One right-angled connector should do three jobs on a school robot: hang the battery holders beside the deck, hold the upright handlebar grips, and carry a post on each grip. All joints are M3. From the outer corner, the short side must offer fixings at 6, 11 and 16 mm; the grips use 11 at one end and 16 at the other, which splays them. The long side needs 12.5 and 22.5 mm for holders and grips, and 17.5 mm for the post. Two connectors share the robot's 16 N when it is lifted by one grip. Pupils assemble them with a screwdriver, mostly without loose nuts. Ten go into each robot, 50,000 a year.

Serving all three jobs with one piece means one die and one spare to stock. The bracket is 1.5 mm DC01 steel, 8 mm wide, with a short leg of 20 mm and a long one of 26.5 mm. Each has three holes at 5 mm pitch, the last centred 4 mm from the tip, which leaves 2.5 mm of steel beyond it.

The holes are tapped M3, so a screw needs no nut behind it.

Lifting gives 8 N per bracket. With the foot held only at its 16 mm hole, that is 8 x 16 = 128 N mm over (8 - 3) x 1.5² / 6 = 1.9 mm³, or 68 MPa. Mild steel stands that without a rib, so the bracket stays a plain strip with one bend of 1 mm inside radius, made in a progressive die and nickel-plated.

The model, in OpenSCAD:

```openscad
// Square bracket.

$fn = 96;

M3 = 3;
SHEET = 1.5;
BEND_R = 1;  // the tips have the bend's radius
BRACKET_W = 8;
FOOT = 20;
FOOT_HOLES = [6, 11, 16];
LEG = 26.5;
LEG_HOLES = [12.5, 17.5, 22.5];

function bend_start(angle, sheet, radius) = (radius + sheet) / tan(angle / 2);

module flange(start, length, width, holes, d, sheet, radius) {
    linear_extrude(sheet)
        difference() {
            hull() {
                translate([start, -width / 2])
                    square([length - start - radius, width]);
                for (side = [-1, 1])
                    translate([length - radius, side * (width / 2 - radius)])
                        circle(radius);
            }
            for (x = holes)
                translate([x, 0])
                    circle(d = d);
        }
}

module bend(angle, start, width, sheet, radius) {
    rotate([90, 0, 0])
        linear_extrude(width, center = true)
            intersection() {
                translate([start, radius + sheet])
                    difference() {
                        circle(radius + sheet);
                        circle(radius);
                    }
                polygon([
                    [0, 0],
                    [start, 0],
                    [start, radius + sheet],
                    [start * cos(angle), start * sin(angle)]
                ]);
            }
}

// The outer corner is the y axis; the foot lies along +x on z = 0, and the leg stands at the inner angle to it.
module bracket(angle, width, hole, foot, foot_holes, leg, leg_holes, sheet = SHEET, radius = BEND_R) {
    start = bend_start(angle, sheet, radius);
    union() {
        flange(start, foot, width, foot_holes, hole, sheet, radius);
        rotate([0, -angle, 0])
            mirror([0, 0, 1])
                flange(start, leg, width, leg_holes, hole, sheet, radius);
        bend(angle, start, width, sheet, radius);
    }
}

bracket(90, BRACKET_W, M3, FOOT, FOOT_HOLES, LEG, LEG_HOLES);
```
